A pool robot senses its travel with a paddle that leans in the water. This arm, on the inner end of the paddle's pivot, carries the weight that rights it.

Datum: pivot axis, z outward along it, y up; z 0 is the arm's inner face.
- Pivot: 7.6 diameter with a flat 3 from the axis, toward -x. It comes from +z and ends at z 3.4, with a hole for a 2.9 screw and a 9 mm washer. The flat ends at z 8 in a shoulder, which the arm can be clamped against. The pivot's fixed bearing, 12.2 across, begins at z 8.3.
- Counterweight: 22 diameter, 15 long, 46 g, centred 40 below the axis.
- Magnet: 15 x 4, on the same centre, read from the -z side, so as near z 0 as possible.
- A fixed wall stands 3.5 behind z 0 at the axis and 2.6 behind it 53 lower. Nothing may touch it.
- Swing: 45° each way, with 0.02 N m from weight and magnet at most, when the robot stands on end in air.
- Permanently wet, shaded.
- 60,000 a year.

With 0.02 N m at most, strength hardly matters; holding three things in the right place does. One ABS moulding does it.

The hub is 8 mm long with a D-shaped bore. It is 0.04 mm larger than the pivot in radius at the inner end and 0.09 mm at the mouth, so it slides on and has little play. The screw and washer sit in a recess 3.2 mm deep. The washer bears on the recess floor, 0.2 mm before the pivot's end, so it clamps the arm, and the head stays off the wall behind.

A cup 40 mm below takes the magnet first, behind a floor of only 1.5 mm, and then the weight on a ring round the magnet. The cup grips 8 of the weight's 15 mm, enough for glue. Between hub and cup runs a 2.5 mm strip with a 2 mm upright rib, which keeps the arm from bending toward the wall.

The model, in CadQuery:

```python
"""Paddle arm. z runs along the paddle's axis; the arm hangs along -y."""

import math
import cadquery as cq

WALL = 2.5
DRAFT = 1  # degrees
LEAST_DRAFT = 0.6  # degrees, on the cup's walls, inside and out
PIVOT_D = 7.6
PIVOT_FLAT = 3
ARM_Y = (72, 80)
ARM_RECESS = 3.2
ARM_LENGTH = 40
WEIGHT_D = 22
PADDLE_MAGNET = (15, 4)
WASHERS = {"M3": (3.2, 9, 0.8), "M4": (4.3, 12, 1)}


def slope(degrees):
    return math.tan(math.radians(degrees))


def post(at, d, h, draft):
    """A round post that stands on a point; a negative draft widens it upward."""
    return cq.Workplane(obj=cq.Solid.makeCone(d / 2, d / 2 - h * slope(draft), h, cq.Vector(*at)))


def d_bore(d, flat, play, z):
    """For a shaft with a flat toward -x."""
    r, x = d / 2 + play, flat + play
    y = math.sqrt(r * r - x * x)
    return cq.Workplane("XY", origin=(0, 0, z)).moveTo(-x, -y).threePointArc((r, 0), (-x, y)).close().val()


length, floor = ARM_Y[1] - ARM_Y[0], PADDLE_MAGNET[1] + 1.5
pivot = (0, 0, 0)
cup = (0, -ARM_LENGTH, 0)
seat = (0, -ARM_LENGTH, 1.5)
middle = (0, -ARM_LENGTH / 2 + 3, 0)

web = cq.Workplane("XY", origin=middle).box(9, ARM_LENGTH - 10, WALL, centered=(True, True, False))
less = (length - 1) * slope(DRAFT)
rib = (
    cq.Workplane("XY", origin=middle)
    .rect(2, ARM_LENGTH - 10)
    .workplane(offset=length - 1)
    .rect(2 - 2 * less, ARM_LENGTH - 10 - 2 * less)
    .loft(ruled=True)
)
bore = cq.Workplane(
    obj=cq.Solid.makeLoft([d_bore(PIVOT_D, PIVOT_FLAT, 0.01, 0), d_bore(PIVOT_D, PIVOT_FLAT, 0.09, length)], True)
)

result = (
    post(pivot, PIVOT_D + 5, length, DRAFT)
    .union(post(cup, WEIGHT_D + 4.4, floor + 8, LEAST_DRAFT))
    .union(web)
    .union(rib)
    .cut(post(seat, WEIGHT_D + 0.04, floor + 8, -LEAST_DRAFT))
    .union(post(seat, PADDLE_MAGNET[0] + 3.2, PADDLE_MAGNET[1], DRAFT))  # holds the magnet, and the weight seats on it
    .cut(post(seat, PADDLE_MAGNET[0] + 0.1, PADDLE_MAGNET[1], -DRAFT))
    .cut(bore)
    .cut(post(pivot, WASHERS["M3"][1] + 0.5, ARM_RECESS, DRAFT))
)
```
